- Connects a drone's landing leg to the middle of its skid, at right angles. Datum: the skid's axis; z up the leg.
- Skid: 16 mm tube, running through. Leg: 25 mm tube, ending at z 15.5. Both are thin-walled carbon, ground to h8, and must not be dented.
- Each tube has a 2.55 mm cross hole facing outboard, at z 0 and z 22, to fix its position.
- Landing load: 132 N straight up from the ground, 18 degrees off the leg's axis, and 40 N along the skid.
- A folded arm hangs close outboard: stay within 15.5 mm of the leg's axis on that side.
- The ground is 14 mm below the skid's axis; the part should not touch it.
- Tubes must be replaceable in the field with a hex key.
- 400 a year.

Carbon tube is best gripped all round, so both seats are split clamps in one milled 6061-T6 body. A single 1 mm slit opens the two together, which leaves one problem: the first tube to be gripped could hold the slit open for the other.

The fits settle the order. The skid's bore is close, 16.02 mm, and the leg's is wide, 25.25 mm. An M3 bolt through the web at z 12 closes the body on the skid first. Two M3 screws in side lugs at z 31.5 then draw the collar onto the leg.

The leg enters 21.5 mm. M2.5 set screws at z 0 and z 22 stand in the tubes' holes.

The collar is 28 mm across, so it reaches 14 mm outboard. The flanks taper to a 10 mm radius round the skid, which leaves a 2 mm wall there and 4 mm to the ground. Anodising resists wet grass.

The part in FreeCAD (millimetres):

```python
"""Tee. The origin is on the skid's axis. One slit opens both seats: the bolt draws it shut on the skid, then the pinch screws on the leg."""

import math
import FreeCAD as App
import Part
from FreeCAD import Vector


def sin(degrees):
    return math.sin(math.radians(degrees))


def cos(degrees):
    return math.cos(math.radians(degrees))


def turned(x, y, degrees):
    return x * cos(degrees) - y * sin(degrees), x * sin(degrees) + y * cos(degrees)


M3 = 3
PINCH_CLEAR = 3.4
M3_SEAT = 6
M25 = 2.5
LEAD_IN = 0.4  # chamfer at the mouth of a seat or slot
TUBE_D = 25
COLLAR_D = 28
LUG_W, LUG_TIP, LUG_ROUND, LUG_SCREW, LUG_SEAT = 9, 21, 1.5, 17.4, 4  # tip and screw from the tube's axis, head seat from the slit
SLIT = 1
SKID_D = 16
TEE_TOP, TEE_TAPER, TEE_SEAT, TEE_SLEEVE_D = 37, 18, 15.5, 20
TEE_LUG, TEE_LUG_FILLET, TEE_LUG_SCREW = 26, 2.2, 31.5
TEE_BOLT, TEE_BOLT_SEAT = 12, 10.5
SKID_PLAY, TEE_PLAY = 0.02, 0.25  # the halves close on the skid first and on the leg after it
TEE_KEY = 22
X, Y, Z = Vector(1, 0, 0), Vector(0, 1, 0), Vector(0, 0, 1)


def drill(x, points, d, depth):
    """Flat-ended holes that run from x toward -x, at these (y, z) points."""
    return [Part.makeCylinder(d / 2, depth, Vector(x - depth, y, z), X) for y, z in points]


def collar_cylinder(bottom, height):
    """The collar's outside, with its seam at the slit."""
    return Part.makeCylinder(COLLAR_D / 2, height, Vector(0, 0, bottom)).rotated(Vector(), Z, -90)


def lug_collar(bottom, height, root_round):
    """A tube clamp: the collar, and a lug toward -y and +y."""
    lugs = Part.makeBox(LUG_W, 2 * LUG_TIP, height, Vector(-LUG_W / 2, -LUG_TIP, bottom))
    s = collar_cylinder(bottom, height).fuse(lugs).removeSplitter()
    root = math.sqrt(COLLAR_D ** 2 - LUG_W ** 2) / 2
    for y, radius in ((root, root_round), (LUG_TIP, LUG_ROUND)):
        corners = [e for e in s.Edges
                   if e.BoundBox.ZLength > height - 0.01
                   and abs(abs(e.CenterOfMass.x) - LUG_W / 2) < 0.01
                   and abs(abs(e.CenterOfMass.y) - y) < 0.01]
        s = s.makeFillet(radius, corners)
    return s


def pinch_holes(points):
    """Head seat, clearance hole and thread across a lug; the heads are on the +x side."""
    return (drill(COLLAR_D, points, M3_SEAT, COLLAR_D - LUG_SEAT) + drill(LUG_SEAT, points, PINCH_CLEAR, LUG_SEAT)
            + drill(0, points, M3, COLLAR_D / 2))


def tube_seat(top, depth, d):
    """Bore for a 25 mm tube, with its lead-in."""
    return [Part.makeCylinder(d / 2, depth, Vector(0, 0, top - depth)),
            Part.makeCone(d / 2, d / 2 + LEAD_IN, LEAD_IN, Vector(0, 0, top - LEAD_IN))]


def key_holes(points):
    """Threads for the key screws, from the tube's axis outward."""
    return drill(COLLAR_D, points, M25, COLLAR_D)


def tee_outline(y):
    """Seen along the skid: two flanks taper from the collar to the sleeve."""
    shoulder = (COLLAR_D / 2, TEE_TAPER)
    touch = math.degrees(math.atan2(TEE_TAPER, COLLAR_D / 2) - math.acos(TEE_SLEEVE_D / 2 / math.hypot(*shoulder)))
    x, z = turned(TEE_SLEEVE_D / 2, 0, touch)
    top_x = x + (shoulder[0] - x) * (TEE_TOP - z) / (TEE_TAPER - z)
    right, left = Vector(x, y, z), Vector(-x, y, z)
    flanks = Part.makePolygon([right, Vector(top_x, y, TEE_TOP), Vector(-top_x, y, TEE_TOP), left])
    sleeve = Part.Arc(left, Vector(0, y, -TEE_SLEEVE_D / 2), right).toShape()
    return Part.Face(Part.Wire(flanks.Edges + [sleeve]))


body = collar_cylinder(-TEE_SLEEVE_D, TEE_LUG + TEE_SLEEVE_D)
body = body.common(tee_outline(-COLLAR_D).extrude(Vector(0, 2 * COLLAR_D, 0)))
body = body.fuse(lug_collar(TEE_LUG, TEE_TOP - TEE_LUG, TEE_LUG_FILLET))

bolt = [(0, TEE_BOLT)]
cuts = tube_seat(TEE_TOP, TEE_TOP - TEE_SEAT, TUBE_D + TEE_PLAY)
cuts.append(Part.makeCylinder((SKID_D + SKID_PLAY) / 2, 2 * COLLAR_D, Vector(0, -COLLAR_D, 0), Y))
cuts.append(Part.makeBox(SLIT, 2 * COLLAR_D, TEE_TOP, Vector(-SLIT / 2, -COLLAR_D, 0)))
cuts += pinch_holes([(y, TEE_LUG_SCREW) for y in (-LUG_SCREW, LUG_SCREW)])
cuts += drill(COLLAR_D, bolt, M3_SEAT, COLLAR_D - TEE_BOLT_SEAT) + drill(COLLAR_D, bolt, PINCH_CLEAR, COLLAR_D)
cuts += drill(0, bolt, M3, COLLAR_D)
cuts += key_holes([(0, 0), (0, TEE_KEY)])
for solid in cuts:
    body = body.cut(solid)

result = body
Part.show(result)
```
